On the far side of a parking vehicle, a recess in the skirt needs a panel with an emergency stop button and a socket for rescue power. The recess is 260 mm long. The panel's middle is the datum; it leans 22°, with its top towards the vehicle. M4 threads wait at ±120 mm, at mid-height and 33 mm below it, and up to 110 mm of height can be covered. A vertical housing wall stands 37 mm behind the middle of the panel's front face, measured level. The stop button needs a 22.3 mm hole; its head is 44 mm across, and its body is 21 mm thick and 40 mm deep. The socket needs a 16.2 mm hole and is 27 mm deep. The button gets struck by hand, and a plug may be in the socket at the time. Sixty panels a year, in damp air.

A flat panel is enough here, laser-cut from 2 mm DC01 and painted black. It measures 259 × 106 mm, which leaves 0.5 mm at each end of the recess, and four 4.5 mm holes meet the threads.

The lean decides where the button goes. At mid-height its 40 mm body would run into the housing wall. Lower down the panel stands farther out, so the button sits 18 mm below the middle, where its body clears the wall by about 2.7 mm.

The socket is shorter and has more freedom. I put it 124 mm to the side of the button and 26 mm below the middle, so that a plug and its lead stay away from the hand that strikes the button. Both holes are plain rounds to the parts' standard sizes, and panel nuts hold them from behind.

ISO 13850 asks for a yellow background behind an emergency stop button; black paint alone would make the button harder to find in a hurry. So a yellow self-adhesive vinyl disc 60 mm across, with a 22.3 mm hole, goes on the paint under the button's collar. It is only about 0.2 mm thick, so the button keeps its gap to the wall. It shows 8 mm all round the 44 mm head and stays 5 mm inside the panel's lower edge.

CAD program (CadQuery, mm):

```python
"""Service panel."""

import cadquery as cq

SHEET = 2
PANEL_L = 260
PANEL_W = 106
PANEL_SCREWS = [(x, y) for x in (-120, 120) for y in (-33, 0)]
STOP_AT = (52, -18)  # a yellow vinyl disc, 60 across, goes under the button's collar
METER_AT = (-72, -26)
CLEAR = {3: 3.4, 4: 4.5, 5: 5.5, 6: 6.6, 8: 9, 10: 11, 12: 13.5}


def panel_blank():
    return (
        cq.Workplane("XY")
        .box(PANEL_L - 1, PANEL_W, SHEET, centered=(True, True, False))
        .edges("|Z")
        .fillet(3)
        .faces(">Z")
        .workplane(origin=(0, 0, SHEET))
        .pushPoints(PANEL_SCREWS)
        .hole(CLEAR[4])
        .pushPoints([STOP_AT])
        .hole(22.3)  # IEC 60947-5-1 D22
    )


result = panel_blank().pushPoints([METER_AT]).hole(16.2)
```
